A relay's state lamp sits on a circuit board behind the front panel. This piece brings its light to the surface, where it should be seen from the side too.
- Panel: 1.3 mm thick, with a plain round hole of 1.6 mm.
- The board stands at right angles to the panel. Its edge is 4.1 mm behind the panel's front surface, and its component face is 0.9 mm to one side of the hole's axis.
- The lamp is on that face.
- A housing wall lies 2.2 mm above the axis.
- The piece is fitted from behind, before the board, and must stay in while the housing is handled.
- Afterwards a fingertip on the front must not push it out.
- No glue. Indoors, -20 to 85 °C.
- 200,000 a year.

Clear polycarbonate carries the light and tolerates being squeezed in the hole. The mould is polished and parts at the shoulder.

The shank is 1.5 mm, loose in the 1.6 mm hole. Three ribs, 0.25 mm wide, bring it to 1.68 mm and are crushed by 0.04 mm each. That holds the pipe during assembly with much less force than a full press fit, and tolerates some spread in the hole. The front tapers to 1.45 mm, so it finds the hole easily, and stands 0.3 mm proud so that it shows from the side.

Behind the panel a 3 mm body gathers the light and forms the shoulder. It ends 3.9 mm behind the front surface, only 0.2 mm ahead of the board's edge. Once the board is in, a push from the front ends there.

The model, in build123d:

```python
"""Light pipe. Pressed in from behind on three crush ribs, its lens leading; the board's edge then shuts it in"""

from build123d import *

DRAFT = 0.5
EDGE = 0.3
FACE_WALL = 1.3
LENS_D = 1.45
SEAT_D = 1.68
PIPE_D = 3
PIPE_L = 2.6
SHANK_D, CRUSH_W, CRUSH_RIBS = 1.5, 0.25, 3


def outline(*points, mode=Mode.ADD):
    """A polygon where it is drawn, anticlockwise."""
    return Polygon(*points, align=None, mode=mode)


def drafted(sketch, amount, angle=DRAFT, mode=Mode.ADD):
    """Extrudes a sketch with its walls leaning inward, to leave the mould"""
    plane = sketch.workplanes[0] if amount > 0 else -sketch.workplanes[0]
    for prism in extrude(amount=amount, mode=Mode.PRIVATE).solids():
        add(prism.draft([f for f in prism.faces() if abs(f.normal_at().dot(plane.z_dir)) < 0.5], plane, angle), mode=mode)


with BuildPart() as pipe:
    with BuildSketch(Plane.XY.offset(-FACE_WALL)) as plan:
        Circle(PIPE_D / 2)
    drafted(plan, -PIPE_L)
    with BuildSketch(Plane.XZ):
        outline((0, -FACE_WALL), (SEAT_D / 2, -FACE_WALL), (SEAT_D / 2, -EDGE), (LENS_D / 2, EDGE), (0, EDGE))
    revolve()
    with BuildSketch(Plane.XY.offset(-FACE_WALL)):
        Circle(PIPE_D / 2)
        Circle(SHANK_D / 2, mode=Mode.SUBTRACT)
        with PolarLocations(SHANK_D / 2, CRUSH_RIBS):
            Rectangle(CRUSH_W, CRUSH_W, mode=Mode.SUBTRACT)
    extrude(amount=FACE_WALL + EDGE, mode=Mode.SUBTRACT)

result = pipe.part
```
